- Roof of the camera cage on a racing drone. An action camera of 0.12 kg rides on it, and a video transmitter that runs warm is taped beneath.
- Datum: middle of the roof; lengths run fore and aft, aft positive, in mm.
- Side walls: 3 thick, inner faces 22.2 apart, drawn together by screws. Each has three slots 2.8 high, with corners of 0.8 radius, centred at -15, 1.7 and 15, with lengths 7.4, 6.0 and 7.4.
- Spacers 5 in diameter and 22 long cross the cage 26.3 ahead and 25 behind.
- On top: two rubber strips, 3 x 34, one along each wall.
- Below: the transmitter, 15 x 13.
- Load: 10 N downward on the strips at full thrust, beyond the camera's own weight.
- Quantity: 100 a year.

The walls' slots suggest a plate with three tabs a side, which needs no screws of its own. The body is 22.2 mm wide, so the walls clamp on its edges. The tabs reach through the walls and end flush with their outsides, at 28.2 mm overall. Their edges that run through the wall are chamfered by 0.6 mm to clear the slots' rounded corners.

The body is 37 mm long, enough for the 34 mm strips and short of both spacers. It is 2.4 mm thick, which leaves 0.2 mm of play above and below each tab. The strips lie next to the walls, so this load hardly bends the plate.

The transmitter needs air, so 50 holes of 1.8 mm are spread over the middle in staggered rows. Sintered flat in PA12, they cost nothing extra and come out round.

CAD program (FreeCAD, mm):

```python
"""Top plate. The vented roof of the cage; its six tabs lie in the side plates."""

import FreeCAD as App
import Part
from FreeCAD import Vector

STANDOFF_L, CAGE_SQUEEZE = 22, 0.2  # the spacers are short by this much, so that their screws clamp the walls on this plate
CAGE_GAP = STANDOFF_L + CAGE_SQUEEZE
SIDE_T = 3
CAGE_OUT = CAGE_GAP / 2 + SIDE_T
PLATE_T = 2.4
TAB_R = 0.6
TOP_L = 37
TOP_TABS = [(-15, 7), (1.7, 5.6), (15, 7)]  # place along the plate, length
VENT_D = 1.8
VENT_PITCH, VENT_COUNT = (3.5, 6), (5, 6)


def tabs(places):
    """Tabs that reach through both side plates, with their long edges broken."""
    bars = []
    for place, length in places:
        y, z = length / 2, PLATE_T / 2
        ends = [
            (y, z - TAB_R), (y - TAB_R, z),
            (-y + TAB_R, z), (-y, z - TAB_R),
            (-y, -z + TAB_R), (-y + TAB_R, -z),
            (y - TAB_R, -z), (y, -z + TAB_R),
        ]
        points = [Vector(-CAGE_OUT, place + py, pz) for py, pz in ends]
        face = Part.Face(Part.makePolygon(points + points[:1]))
        bars.append(face.extrude(Vector(2 * CAGE_OUT, 0, 0)))
    return bars


top = Part.makeBox(CAGE_GAP, TOP_L, PLATE_T, Vector(-CAGE_GAP / 2, -TOP_L / 2, -PLATE_T / 2))
top = top.multiFuse(tabs(TOP_TABS)).removeSplitter()

vents = []
for fewer in (0, 1):  # staggered rows
    nx, ny = VENT_COUNT[0] - fewer, VENT_COUNT[1] - fewer
    for i in range(nx):
        for j in range(ny):
            x = (i - (nx - 1) / 2) * VENT_PITCH[0]
            y = (j - (ny - 1) / 2) * VENT_PITCH[1]
            vents.append(Part.makeCylinder(VENT_D / 2, 2 * PLATE_T, Vector(x, y, -PLATE_T)))
top = top.cut(Part.makeCompound(vents))

result = top
Part.show(result)
```
